- Two of these carry a forklift's 20 kg tail door while its screws are out, so that one person can take it off.
- Measure from the door's inner face (x 0, inward positive) and the top of the frame plate behind it (z 0).
- The plate's edge touches the door's inner face. The plate has an 18 mm hole for each hook, centred at x 57.
- The door must come free with a lift of a few millimetres and a pull to the rear.
- A cover's lower edge hangs at z 44, just inside the door's face, and stays on.
- The hook is fixed to the door for good.
- 120 a year, for use indoors.

The door must hang by itself and still lift off under a cover that stays in place. A flat hook, laser-cut from 10 mm S235 and welded to the door, does this without moving parts.

Its arm lies on the frame plate and ends in a nose 10 long and 3 deep that drops into the hole. Lifting the door by 3 frees it. The hook's highest point is at z 36, so it passes out at 39, below the cover's edge at 44.

The nose is 10 x 10 in plan, 14.1 over its corners, and has almost 2 of room all round in the 18 mm hole. That takes up the scatter of two welded hooks.

Each hook carries 98 N. Even if it rested on its tip, 62 out, the 26 mm high root would see only about 5 MPa. The lower corner at the door is cut off by 10, which leaves room for the weld above the plate's edge.

The model, in CadQuery:

```python
"""Door hook, drawn flat: x is the brief's x, y is the brief's z, and the thickness lies evenly about z = 0."""

import cadquery as cq

hook_t = 10
hook_reach = 57
hook_nose = (10, 3)

near, far, drop = hook_reach - hook_nose[0] / 2, hook_reach + hook_nose[0] / 2, hook_nose[1]

result = (
    cq.Workplane("XY")
    .workplane(offset=-hook_t / 2)
    .polyline([(0, 10), (10, 0), (near, 0), (near, -drop), (far, -drop), (far, 18), (0, 36)])
    .close()
    .extrude(hook_t)
    .edges("|Z")
    .edges(">X")
    .edges(">Y")
    .fillet(8)
)
```
